- A robot climbs sills on two levers, each with a small roller at its tip. This part lets the roller turn one way and holds it the other way.
- Datum: the roller's axis and the lever's flat face.
- On the lever: two pegs, 1.6 mm in diameter and 1.8 mm high, 4.6 mm either side of the axis.
- In the roller: a hub 5.6 mm across, and a ring of 12 inward teeth, each 8° wide, with tips at 7.2 mm radius and roots at 7.9 mm. The space between lever and roller web is 2.3 mm.
- Load: half of a 5 kg robot on the roller, with a grip of 0.6, gives 15 N at 11 mm radius, or 0.16 N m.
- Left and right levers are mirror images.
- Floor dust; no upkeep.
- 400,000 a year.

There is no room for a separate pawl and spring in 2.3 mm, so one flat piece does both jobs. Two curved arms, 0.9 mm thick, grow from the eyes on the pegs and end at 7.8 mm radius, 0.6 mm behind the tooth tips.

When the roller runs free, each tip bends in by that 0.6 mm. Over about 15 mm of arm the strain is roughly 1.5 × 0.9 × 0.6 / 15² = 0.4 %, which acetal stands many times over. When it locks, 0.16 N m at 7.5 mm is about 11 N per arm, or 6 MPa along it. The arms lie only 0.15 mm inside the teeth, so they lean on them before they can buckle.

At 2 mm thick the piece has 0.3 mm of play. Both faces are alike, so turning it over serves the other lever, and one moulding tool is enough.

The model, in OpenSCAD:

```openscad
// Leg pawl. Lets the roller run forward and holds it backward, so that the leg, swinging down and back, pushes the robot up a step. The right one is turned over.

$fn = 96;
eps = 0.01;

RATCHET_R = [7.2, 7.9];
PAWL_T = 2;
PAWL_PEG_R = 4.6;

tip = RATCHET_R[0];
root = RATCHET_R[1];
inner = tip - 1.05;
outer = tip - 0.15;

function polar(r, angle) = [r * cos(angle), r * sin(angle)];

function arc(r, start, end, steps = 50) =
    [for (k = [0:steps]) polar(r, start + (end - start) * k / steps)];

module pawl_pegs(r, h) {
    for (angle = [0, 180])
        translate(polar(PAWL_PEG_R, angle))
            cylinder(r = r, h = h);
}

module arm() {
    linear_extrude(PAWL_T)
        polygon(concat(
            arc(outer, 0, 125),
            [polar(root - 0.1, 145), polar(root - 1.15, 145)],
            arc(inner, 125, 0)
        ));
}

module pawl() {
    difference() {
        union() {
            cylinder(r = 5.2, h = PAWL_T);
            pawl_pegs(2.2, PAWL_T);
            for (angle = [0, 180])  // under load the arms lean outward on the teeth
                rotate(angle)
                    arm();
        }
        translate([0, 0, -eps]) {
            cylinder(r = 3, h = PAWL_T + 2 * eps);
            pawl_pegs(0.85, PAWL_T + 2 * eps);
        }
    }
}

pawl();
```
